This part joins a toy robot's frame to its motor unit, one on each flank. A child fits it by hand. Datum: the wheel axle's axis.

- Axle: 6.2 mm diameter with four ribs 2.8 mm wide; it turns through the part at about 100 rpm.
- Motor unit: a flat seat with four pegs at 45, 135, 225 and 315 degrees. Each is a wedge from 4.73 to 8.72 mm radius, with half-widths of 1.17 and 2.82 mm, and stands 5.85 mm high. A small rib on its outer end reaches 8.845 mm.
- A loose washer runs 6.4 mm above the seat.
- Three frame rods, 6.2 mm diameter, point up, up and back at 45 degrees, and down and forward at 45 degrees. Their ends start 10.15 mm out, with a 1.4 mm flange, then a neck of 4 mm over 3 mm. From 15.55 mm out, the two upper rods are cut to a cross of four ribs 2.2 mm wide. A child must be able to fit and remove them without tools.
- Load: 16 N between rods and axle.
- 100,000 a year.

Snapping jaws call for acetal, moulded flat without slides. I give it eight sockets, 45 degrees apart, where three would do; it then fits either flank in any of eight positions and a child can't put it on wrongly.

It is 6.2 mm thick, as thick as its rods, which leaves 0.2 mm below the washer. Behind each socket is a window, and the pegs enter every second one. The socket floors' inner faces lie at 8.8 mm, so each peg's rib presses 0.045 mm into a 1.3 mm wall that can spring.

Each socket has a pocket for the flange, two ribs for the neck, and jaws out to 18.75 mm that close 0.2 mm tighter than the rod. They grip the two upper rods by their ribs, so a rib must face each jaw: turned 45 degrees, such a rod is only 5.65 mm wide and the throat barely holds it. The building instructions must show this. The 5.6 mm throat is wide enough for the jaws to strip off the mould. The 6.4 mm eye lets the axle turn. Its 0.3 mm lead-ins leave 5.6 mm to bear on; 16 N on one rib is 16 / (2.8 × 5.6) = 1.0 MPa.

The part in CadQuery (millimetres):

```python
"""Large connector."""

import math
import cadquery as cq

SOCKET_STEP = 45  # degrees from socket to socket
LEAD_IN = 15  # slope of the jaws' faces
END_PLAY = 0.05  # rod end to socket floor
GRIP = 0.2  # the jaws stand this much closer than the rod they hold
JAW_CLOSE = 0.06  # a jaw leans in by this from root to tip, so that sprung open it bears along its whole groove

rod = 6.2
neck = 4.0
flange = 1.4
groove = 3.0
edge = 0.3
floor = 10.1
reach = 18.75
relief = 0.85
throat = 5.6  # the throat is wide enough for the jaws to strip off the mould
half = 4.65
web = 1.3
hole = 6.4
sockets = 8

jaw_start = floor + END_PLAY + flange + groove + relief  # where the lips begin: just past the rod's neck


def slope(depth, degrees):
    return depth * math.tan(math.radians(degrees))


def span(x0, x1, width):
    """A block along x, taller than the part."""
    return cq.Workplane("XY").moveTo((x0 + x1) / 2, 0).rect(x1 - x0, width).extrude(rod, both=True)


def window():
    """The opening between hub and socket."""
    far, lean = floor - web, SOCKET_STEP / 2
    apex = web / 2 / math.sin(math.radians(lean))
    y = slope(far - apex, lean)
    return (
        cq.Workplane("XY")
        .polyline([(apex, 0), (far, -y), (far, y)])
        .close()
        .extrude(rod, both=True)
        .edges("|Z and >X")
        .fillet(edge + 0.1)
        .cut(cq.Workplane("XY").circle(half).extrude(rod, both=True))
    )


def socket_gap():
    """One socket along x: pocket for the flange, two locking ribs, throat."""
    rib_at = floor + END_PLAY + flange + groove / 2
    deep = (rod - neck) / 2
    rib_r = (groove ** 2 / 4 + deep ** 2) / (2 * deep)
    ribs = (
        cq.Workplane("XY")
        .pushPoints([(rib_at, neck / 2 + rib_r), (rib_at, -neck / 2 - rib_r)])
        .circle(rib_r - END_PLAY)
        .extrude(rod, both=True)
    )
    return (
        span(floor, rib_at, rod + 2 * END_PLAY)
        .edges("|Z and <X")
        .fillet(edge + 0.1)
        .union(span(rib_at, jaw_start, rod))
        .union(span(rib_at, reach + 1, throat - 2 * JAW_CLOSE))
        .cut(ribs)
    )


def jaw_groove():
    """What is taken from a socket's jaws: one unbroken groove in each, and the lead-ins from both faces."""
    # how far above and below the middle the lips lie that hold a rod in its groove
    lip_height = math.sqrt((rod - GRIP) ** 2 - throat ** 2) / 2
    face, length = rod / 2 + 0.1, reach - jaw_start
    lip, seat = (throat + JAW_CLOSE) / 2, (rod - GRIP + JAW_CLOSE) / 2
    mouth = lip + slope(face - lip_height, LEAD_IN)
    profile = (
        cq.Workplane("YZ", origin=(jaw_start, 0, 0))
        .moveTo(lip, -lip_height)
        .threePointArc((seat, 0), (lip, lip_height))
        .lineTo(mouth, face)
        .lineTo(1, face)
        .lineTo(1, -face)
        .lineTo(mouth, -face)
        .close()
        .val()
    )
    path = cq.Vector(length, -JAW_CLOSE, 0).normalized() * (length + 0.5)
    cut = cq.Workplane(obj=cq.Solid.extrudeLinear(profile, [], path))
    return cut.union(cut.mirror("XZ"))


def bore(radius, start, end, lead):
    """A hole along z with a lead-in at both ends."""
    return (
        cq.Workplane("XZ")
        .polyline([(0, start), (radius + lead, start), (radius, start + lead),
                   (radius, end - lead), (radius + lead, end), (0, end)])
        .close()
        .revolve(360, (0, 0), (0, 1))
    )


angles = [k * SOCKET_STEP for k in range(sockets)]
tip = web / 2

arm = (
    cq.Workplane("XY")
    .polyline([(0, -half), (reach - 4 * tip, -half), (reach, 0.4 * tip - half),
               (reach, half - 0.4 * tip), (reach - 4 * tip, half), (0, half)])
    .close()
    .extrude(rod / 2, both=True)
)

part = arm
for angle in angles[1:]:
    part = part.union(arm.rotate((0, 0, 0), (0, 0, 1), angle))

for cutter in (socket_gap(), window(), jaw_groove()):
    for angle in angles:
        part = part.cut(cutter.rotate((0, 0, 0), (0, 0, 1), angle))

result = part.cut(bore(hole / 2, -rod / 2, rod / 2, edge))
```
